- Covers the live brass nut that holds a welding torch's neck, and gives the operator a safe grip to turn it by hand.
- Datum: the front end of the torch's insulating body; levels count forward.
- Nut: 30 mm across from +1 to +17 mm, then a cone down to 24 mm at +22 mm. The shell turns with it.
- Body: a 34 mm spigot from −4 mm to 0, behind it a 40 mm shoulder. The body stands still.
- Neck: covered by an insulating sleeve, 19 mm across, from +19 mm forward. It also stands still.
- No live metal may be open to touch at either end.
- Duty: 250 A, heat from the neck, spatter, torque by hand only.
- Yearly number: 1,000.

Both ends of the nut meet insulated parts that don't turn, so the shell has to overlap each without rubbing. At the rear a 34.4 mm bore laps 3.5 mm over the spigot and stops 0.5 mm short of the shoulder. At the front a 2 mm lip closes to 19.4 mm round the 19 mm sleeve.

Inside, the shell follows the nut with 0.1 mm of play on the diameter, which is room for a bond. The cone has the same play, so the shell seats with its lip against the nut's flat front face, at +22 mm.

The outside is 38 mm, large enough for fingers. That leaves about 4 mm of wall over the nut and 1.8 mm at the rear lap. The front tapers to 26 mm parallel to the nut's cone, so the wall there is even.

Phenolic laminate insulates and keeps its shape near the hot neck. All surfaces are round, so it is turned from rod.

The model, in build123d:

```python
"""Nut shell. Its axis is z, forward is up, and the brief's datum, the front end of the torch's body, lies at z = 165 (TORCH_END)."""

import math
from dataclasses import dataclass
from functools import cache
from build123d import *

PITCH = {3: 0.5, 4: 0.7, 5: 0.8, 6: 1, 8: 1.25, 10: 1.5, 12: 1.75}
CLEARANCE = {3: 3.4, 4: 4.5, 5: 5.5, 6: 6.6, 8: 9, 10: 11, 12: 13.5}
COUNTERBORE = {4: 8, 5: 10, 6: 11, 8: 15, 10: 18, 12: 20}
SCREW_HEAD = {3: (5.5, 2.5), 4: (7, 3), 5: (8.5, 4), 6: (10, 5), 8: (13, 6), 10: (16, 8), 12: (18, 10)}  # ISO 4762: head, socket
CENTRE = ((0, 0),)
PLAN = Plane.XY


def polar(radius, angle, about=(0, 0)):
    return about[0] + radius * math.cos(math.radians(angle)), about[1] + radius * math.sin(math.radians(angle))


def bolt_circle(d, count, start=0):
    return [polar(d / 2, start + 360 * k / count) for k in range(count)]


@dataclass
class Bore:
    """A round seat with a flat floor and a lead-in chamfer; mouth and floor are levels over the plane."""
    plane: Plane
    d: float
    mouth: float
    floor: float
    spots: tuple = CENTRE
    lead: float = 0
    through: bool = False

    def section(self, depth):
        return [(0, 0), (self.d + 2 * self.lead, 0), *[(self.d, -self.lead)] * bool(self.lead), (self.d, -depth), (0, -depth)]

    def shapes(self):
        way = math.copysign(1, self.mouth - self.floor)
        shape = revolved([(d, self.mouth + way * z) for d, z in self.section(abs(self.mouth - self.floor))])
        return [self.plane.location * Pos(*spot) * shape for spot in self.spots]


@dataclass
class Drilled(Bore):
    reamed: bool = False
    point: float = 0.18

    def section(self, depth):
        return [*super().section(depth)[:-1], (0, -depth - (0 if self.through else self.point * self.d))]


@dataclass
class Tapped(Bore):
    fine: float = 0

    @property
    def pitch(self):
        return self.fine or PITCH[self.d]

    def section(self, depth):
        core, end = self.d - self.pitch, depth + 2 * self.pitch
        return super().section(depth) if self.through else [(0, 0), (self.d, 0), (self.d, -depth), (core, -depth), (core, -end), (0, -end - 0.18 * core)]


@dataclass
class Bolts:
    """A set of socket screws: their heads bear at one level and the thread begins at another."""
    size: int
    length: int
    spots: tuple
    head: float
    face: float

    @property
    def way(self):
        return math.copysign(1, self.head - self.face)

    def tapped(self, plane=PLAN, through=None):
        end = self.head - self.way * (self.length + 2 * PITCH[self.size])
        return Tapped(plane, self.size, self.face, end if through is None else through, self.spots, through=through is not None)

    def clear(self, plane=PLAN, sunk_from=None):
        sunk = [] if sunk_from is None else [Bore(plane, COUNTERBORE[self.size], sunk_from, self.head, self.spots)]
        return [*sunk, Drilled(plane, CLEARANCE[self.size], self.head, self.face, self.spots, through=True)]

    def threads(self, through=None):
        end = self.tapped(PLAN, through).floor
        return [{"male": False, "d": self.size, "pitch": PITCH[self.size], "from": [u, v, self.face], "to": [u, v, end]} for u, v in self.spots]

    def at(self, place):
        return [place * Pos(u, v, self.head) * Rot(90 - 90 * self.way, 0, 0) * make_screw(self.size, self.length) for u, v in self.spots]


TORCH_END = 165
CONDUCTOR_D = 30
CONDUCTOR_END = 180
INSULATION, NECK_SLEEVE_D, NUT_D, NUT_SHELL_D, NUT_LAP = 2, 19, 30, 38, 4  # all that carries welding current is covered, up to the contact tip
COLLAR_END = 184


def chamfered(profile):
    """A turned profile (diameter, level[, chamfer]) as corner points (radius, level)."""
    points, out = [Vector(p[0] / 2, p[1]) for p in profile], []
    for k, (corner, point) in enumerate(zip(profile, points)):
        out += [point + (other - point).normalized() * corner[2] for other in (points[k - 1], points[(k + 1) % len(points)])] if len(corner) > 2 else [point]
    return [(p.X, p.Y) for p in out]


def revolved(profile):
    return Solid.revolve(Face(Wire.make_polygon([(r, 0, z) for r, z in chamfered(profile)])), 360, Axis.Z)


def closed(arcs):
    """The face inside a row of arcs (start, middle, end) that straight lines join."""
    edges = []
    for (a, m, b), (following, _, _) in zip(arcs, arcs[1:] + arcs[:1]):
        if (a - b).length > 1e-6:
            edges.append(Edge.make_three_point_arc(a, m, b))
        if (following - b).length > 1e-6:
            edges.append(Edge.make_line(b, following))
    face = Face(Wire(edges))
    return face if face.normal_at().Z > 0 else -face


def rounded(corners):
    """The face inside corners (u, v[, radius])."""
    points, arcs = [Vector(*c[:2]) for c in corners], []
    for k, (corner, point) in enumerate(zip(corners, points)):
        a, b = ((other - point).normalized() for other in (points[k - 1], points[(k + 1) % len(points)]))
        radius, half = corner[2] if len(corner) > 2 else 0, math.radians(a.get_angle(b)) / 2
        arcs.append((point + a * (radius / math.tan(half)), point + (a + b).normalized() * (radius / math.sin(half) - radius), point + b * (radius / math.tan(half))))
    return closed(arcs)


def oblong(u0, u1, v0, v1, radius=0):
    return rounded([(u0, v0, radius), (u1, v0, radius), (u1, v1, radius), (u0, v1, radius)])


def turned(profile, plane=PLAN, spots=CENTRE, mode=Mode.ADD):
    shape = revolved(profile)
    add([plane.location * Pos(*spot) * shape for spot in spots], mode=mode)


def sleeve(bore, outside, start, end, plane=PLAN, spots=CENTRE, mode=Mode.ADD):
    turned([(bore, start), (outside, start), (outside, end), (bore, end)], plane, spots, mode)


def prism(plane, outline, start, end, mode=Mode.ADD):
    extrude(plane.offset(start) * outline, abs(end - start), dir=plane.z_dir * math.copysign(1, end - start), mode=mode)


def machined(features):
    if features:
        add([shape for feature in features for shape in feature.shapes()], mode=Mode.SUBTRACT)


@cache
def toothed(gear):
    """The outline of an involute spur gear, 20 degrees, with a tooth on +x."""
    pitch, angle = gear.module * gear.teeth / 2, math.radians(20)
    base, tip, root = pitch * math.cos(angle), gear.tip / 2, gear.tip / 2 - 2.25 * gear.module
    thick = gear.module * (math.pi / 2 + 2 * gear.shift * math.tan(angle)) - gear.backlash

    def flank(radius, tooth, side):
        roll = math.acos(min(1, base / radius))
        return Vector(polar(radius, 360 * tooth / gear.teeth + side * math.degrees(thick / 2 / pitch + math.tan(angle) - angle - math.tan(roll) + roll)))

    low, arcs = max(root, base), []
    for tooth in range(gear.teeth):
        for side in (-1, 1):
            foot = [(flank(root, tooth, side),) * 3] * (root < base)
            arcs += [*foot, tuple(flank(r, tooth, side) for r in (low, (low + tip) / 2, tip)[::-side])][::-side]
    return closed(arcs)


def keyway(width, reach, start, end):
    prism(PLAN, oblong(0, reach, -width / 2, width / 2), start, end, Mode.SUBTRACT)


def hexagon(flats):
    return rounded(bolt_circle(flats / math.cos(math.pi / 6), 6))


RUN_OUT = 2.4


def pierced(outline, *openings):
    """An outline less its openings: other outlines, screws' clearance holes, or (diameter, spots)."""
    wires = []
    for opening in openings:
        if isinstance(opening, Bolts):
            opening = (CLEARANCE[opening.size], opening.spots)
        wires += [opening.outer_wire()] if isinstance(opening, Face) else [Pos(*spot) * Wire.make_circle(opening[0] / 2) for spot in opening[1]]
    return Face(outline.outer_wire(), wires)


def disc(d):
    return Face(Wire.make_circle(d / 2))


SPIGOT_D = CONDUCTOR_D + 2 * INSULATION
NUT_BORE, NUT_CONE = NECK_SLEEVE_D + 0.4, [(NUT_D, CONDUCTOR_END + 2), (24, COLLAR_END + 3)]
SHELL_REAR, SHELL_FRONT = TORCH_END - NUT_LAP + 0.5, NUT_CONE[1][1] + INSULATION
NUT_SHELL = [(SPIGOT_D + 0.4, SHELL_REAR), (NUT_SHELL_D, SHELL_REAR, 0.5), (NUT_SHELL_D, CONDUCTOR_END - 1), (26, SHELL_FRONT), (NUT_BORE, SHELL_FRONT), (NUT_BORE, NUT_CONE[1][1]),
             *((d + 0.1, z) for d, z in NUT_CONE[::-1]), (NUT_D + 0.1, TORCH_END + 1, 0.5), (SPIGOT_D + 0.4, TORCH_END + 1)]


@cache
def make_screw(size, length):
    head, socket = SCREW_HEAD[size]
    with BuildPart() as screw:
        turned([(0, -length), (size, -length, 0.4), (size, 0), (head, 0), (head, size, 0.08 * size), (0, size)])
        prism(PLAN, hexagon(socket), size, 0.45 * size, Mode.SUBTRACT)
    return screw.part


profile = NUT_SHELL
cuts = ()
gear = None
key = None
groove = None
pinion = None

with BuildPart() as piece:
    turned([(min(d, gear.rim), *rest) for d, *rest in profile] if gear else profile)
    if groove:
        sleeve(groove[0], groove[1] + 2, *groove[2:], mode=Mode.SUBTRACT)
    machined(cuts)
    if key:
        keyway(*key)
    if gear:
        prism(PLAN, pierced(toothed(gear), disc(gear.rim)), gear.start, gear.end)
    if pinion:
        prism(PLAN, pierced(disc(pinion.tip + 2), toothed(pinion)), pinion.start - RUN_OUT - 0.1, pinion.end, Mode.SUBTRACT)

result = piece.part
```
